When a lifting arm reaches its lowest position, an adjustable rod takes the load. The rod's eye hangs on a stud at the arm's side, and that stud is the subject here. Distances count outward from the face of a pad on the arm.

- Pad: steel, 10 mm thick, with a 30.4 mm hole. The stud stays in it for good.
- Eye: 30 mm thick, with a dry-running bush of 35 mm bore. Its middle must run 30 mm from the pad's face.
- A 50 mm washer with one M10 x 20 countersunk screw, 8 mm thick, keeps the eye on.
- The eye swings with the arm, slowly, and must not bind.
- Worst load: 44 kN across the stud at the eye's middle, when the balancing air is gone with a full load on.
- One per machine, 40 a year.

The stud must weld well to a steel pad and carry a bending load, so I turn it from S355 bar in three steps.

A 30 mm spigot, 10 mm long, fills the pad's hole and locates the stud; alone it would see 44 kN x 30 mm on 2,650 mm³, or 500 MPa. So a 48 mm collar, 14.5 mm long, seats on the pad, takes the bending through a weld all round and sets the eye's distance. The journal is 34.96 mm across for the bush and 31 mm long, so the 30 mm eye has half a millimetre free on each side and the washer cannot pinch it.

The journal is weakest at the collar. The eye's middle is 15.5 mm away: 44 kN x 15.5 mm = 680 Nm on 4,200 mm³, or 163 MPa, half of yield. The end is tapped M10, 15 mm deep, for the keeper screw.

The part in CadQuery (millimetres):

```python
"""Stop stud. It stands on its spigot's inner end: z points outward, and the pad's face is at z = 10."""

import cadquery as cq

SLIP = 0.04
PITCH = {5: 0.8, 6: 1, 8: 1.25, 10: 1.5, 12: 1.75, 14: 2, 16: 2, 20: 2.5}
ARM = (200, 120, 6)
PIN_D = 35
PIN_TAP = 15
STOP_Y = -140
STOP_EYE_T = 30
STOP_PAD_T = 10

edge = 0.5
collar = -STOP_Y - STOP_EYE_T / 2 - 0.5 - ARM[0] / 2 - STOP_PAD_T
shoulder = STOP_PAD_T + collar
top = shoulder + STOP_EYE_T + 1
pin_r = (PIN_D - SLIP) / 2

# Half section of a turned piece that stands on z = 0, with a lead-in chamfer at each end and shoulder.
piece = (
    cq.Workplane("XZ")
    .polyline([
        (0, 0),
        (15 - edge, 0),
        (15, edge),
        (15, STOP_PAD_T),
        (24 - edge, STOP_PAD_T),
        (24, STOP_PAD_T + edge),
        (24, shoulder - edge),
        (24 - edge, shoulder),
        (pin_r, shoulder),
        (pin_r, top - edge),
        (pin_r - edge, top),
        (0, top),
    ])
    .close()
    .revolve(360, (0, 0, 0), (0, 1, 0))
)

# Blind thread; the core hole goes three pitches deeper.
result = (
    piece.faces(">Z")
    .workplane()
    .cboreHole(10 - PITCH[10], 10, PIN_TAP, depth=PIN_TAP + 3 * PITCH[10])
)
```
